In a car's steering joint, two forks at right angles are linked by this piece. All distances are from its centre.

- Each of four needle cups has a 10 mm running bore. Its mouth is at 11.5 mm, its needles run from 12.5 to 18.5, and its floor has a thrust dimple at 18.02.
- A rubber seal round each journal, 12 mm outside, fills the 2 mm between the cup's mouth and this piece.
- The piece must tilt into finished one-piece forks whose eyes start 12 mm from the centre and are bored 15 mm. From 3 mm beyond the journals' axis toward the fork's open end, the eyes' inner faces are bevelled outward by 40 degrees to let it in.
- Each journal carries 3.9 kN sideways, and twice that without breaking. It rocks through 35 degrees either way.
- Play in the cups shows at the steering wheel.
- 20,000 a year.

Needles run straight on the journals, so these must be hard and exact while the core stays tough. The cross is forged in 16MnCr5, turned, case hardened to 60 HRC and 0.7 mm deep, and ground.

Journals of 9.99 mm leave 0.01 mm in the cups. They end at 18 mm, which gives 0.02 mm to each thrust dimple. An 0.8 mm chamfer leads them in.

A 12 mm shoulder at 9.5 mm carries the seal. The load centres at 14.85 mm, so bending at the shoulder is 3,890 × 5.35 / 98 = 212 MPa, and about 425 at double load. The root has a 0.5 mm radius.

The middle is a slim 15 mm ball, so the cross can tilt into the forks. The corners where neighbouring arms meet are blended by 1.5 mm.

CAD program (FreeCAD, mm):

```python
"""Cross."""

import math

import FreeCAD as App
import Part
from FreeCAD import Vector

CUP_BORE = 10
JOURNAL_D, JOURNAL_END, JOURNAL_CHAMFER = CUP_BORE - 0.01, 18, 0.8
SHOULDER_D, SHOULDER_END, BALL_D, CROSS_BLEND = 12, 9.5, 15, 1.5

r = JOURNAL_D / 2
m = 0.5 - 0.5 * math.sqrt(0.5)

profile = Part.Wire(
    [
        Part.makePolygon(
            [
                Vector(0, 0, BALL_D / 5),
                Vector(SHOULDER_D / 2, 0, BALL_D / 5),
                Vector(SHOULDER_D / 2, 0, SHOULDER_END),
                Vector(r + 0.5, 0, SHOULDER_END),
            ]
        ),
        Part.Arc(
            Vector(r + 0.5, 0, SHOULDER_END),
            Vector(r + m, 0, SHOULDER_END + m),
            Vector(r, 0, SHOULDER_END + 0.5),
        ).toShape(),
        Part.makePolygon(
            [
                Vector(r, 0, SHOULDER_END + 0.5),
                Vector(r, 0, JOURNAL_END - JOURNAL_CHAMFER),
                Vector(r - JOURNAL_CHAMFER, 0, JOURNAL_END),
                Vector(0, 0, JOURNAL_END),
                Vector(0, 0, BALL_D / 5),
            ]
        ),
    ]
)
arm = (
    Part.Face(profile)
    .revolve(Vector(0, 0, 0), Vector(0, 0, 1), 360)
    .rotated(Vector(0, 0, 0), Vector(0, 1, 0), 90)
)

# A ball with four arms, along x and y
arms = [
    arm.rotated(Vector(0, 0, 0), Vector(0, 0, 1), angle) for angle in (0, 90, 180, 270)
]
ball = Part.makeSphere(BALL_D / 2).rotated(Vector(0, 0, 0), Vector(0, 0, 1), 45)
cross = ball.multiFuse(arms).Solids[0]

# The edges where the shoulders meet the ball and each other
blend_edges = [
    edge
    for edge in cross.Edges
    if all(
        max(abs(v.X), abs(v.Y)) < SHOULDER_END - 0.1 and abs(v.Z) < BALL_D / 2 - 0.1
        for v in edge.Vertexes
    )
]

result = cross.makeFillet(CROSS_BLEND, blend_edges)
Part.show(result)
```
